A robot falcon stands on this plate on top of a pole. Origin: the pole's axis at the plate's top face, x forward.

Underneath, a spigot with a 38 mm collar is held by three M6 countersunk screws from above, on a 9.5 mm radius at 0, 120 and 240 degrees. On top stand two 20 mm leg tubes at x -14, y ±33, leaning back 6 degrees; an M6 countersunk bolt comes up through each from below, along the leg. Two plastic feet are held from below by M3 countersunk screws at (28, ±40) and (-44, ±33). Their claws reach (110, ±50), (89, ±86) and (-85, ±33), and should not overhang.

No screw head may stand proud. The storm load is 90 N sideways, 200 mm up. It is in full view and in the rain. We build 60 a year.

A flat plate with holes suits laser-cut sheet, followed by drilling and countersinking in a jig. 5052 stands the weather and takes paint.

The outline follows the claws: widest at the outer toes, narrow at the rear, about 203 by 214 mm, with 2 mm corners. A rectangle round the same claws would only add weight.

The screws settle the thickness. An M6 countersink is 3.4 mm deep, so 6 mm sheet leaves 2.6 mm of land beneath it. Stress is low: the legs pull with 90 x 200 / 66 = 273 N, about 17 mm from the collar's edge. On a 60 mm strip that is 13 MPa.

The two leg holes lean back by 6 degrees with their countersinks, so each bolt head seats squarely, and they are sunk a little deeper because a leaning head would otherwise show one edge.

CAD program (CadQuery, mm):

```python
"""Foot plate."""

import math
import cadquery as cq

LEFT, RIGHT = SIDES = 1, -1
LEG_X, LEG_Y, LEG_LEAN = -14, 33, 6
LEGS = cq.Location((LEG_X, 0, 0), (0, -LEG_LEAN, 0))  # z along the legs
FOOT_SCREWS = [(42, 7), (-30, 0)]  # under the middle toe and the hind toe
PLATE_T, PLATE_CORNERS, PLATE_R = 6, [(117, 75), (60, 107), (-58, 46), (-86, 40)], 2
SPIGOT_SCREW_R = 9.5
TIE_SINK = 0.8  # the leaning tie bolts lie this far inside the plate
CLEAR = {3: 3.4, 4: 4.5, 5: 5.5, 6: 6.6}  # ISO 273
SUNK_HEAD, TIE_HEAD = 2.24, 2  # heads of ISO 10642 and DIN 7991, in diameters


def unit(angle):
    return math.cos(math.radians(angle)), math.sin(math.radians(angle))


UNDERSIDE = cq.Plane(origin=(0, 0, -PLATE_T), xDir=(1, 0, 0), normal=(0, 0, -1))
TIE_PLANE = cq.Plane(LEGS * cq.Location((0, 0, TIE_SINK - PLATE_T), (180, 0, 0)))
TIES = [(0, s * LEG_Y) for s in SIDES]
FOOT_HOLES = [(LEG_X + x, s * (LEG_Y + y)) for s in SIDES for x, y in FOOT_SCREWS]
SPIGOT_HOLES = [tuple(SPIGOT_SCREW_R * v for v in unit(angle)) for angle in (0, 120, 240)]


plate = (
    cq.Workplane("XY")
    .polyline(PLATE_CORNERS + [(x, -y) for x, y in PLATE_CORNERS[::-1]])
    .close()
    .extrude(-PLATE_T)
    .edges("|Z")
    .fillet(PLATE_R)
)
plate = (
    plate.copyWorkplane(cq.Workplane("XY"))
    .pushPoints(SPIGOT_HOLES)
    .cskHole(CLEAR[6], 2 * 3 * SUNK_HEAD, 90)
)
plate = (
    plate.copyWorkplane(cq.Workplane(UNDERSIDE))
    .pushPoints(FOOT_HOLES)
    .cskHole(CLEAR[3], 3 * SUNK_HEAD, 90)
)
plate = (
    plate.copyWorkplane(cq.Workplane(TIE_PLANE).workplane(offset=2))
    .pushPoints(TIES)
    .cskHole(CLEAR[6], 2 * (3 * TIE_HEAD + 2), 90)
)

result = plate
```
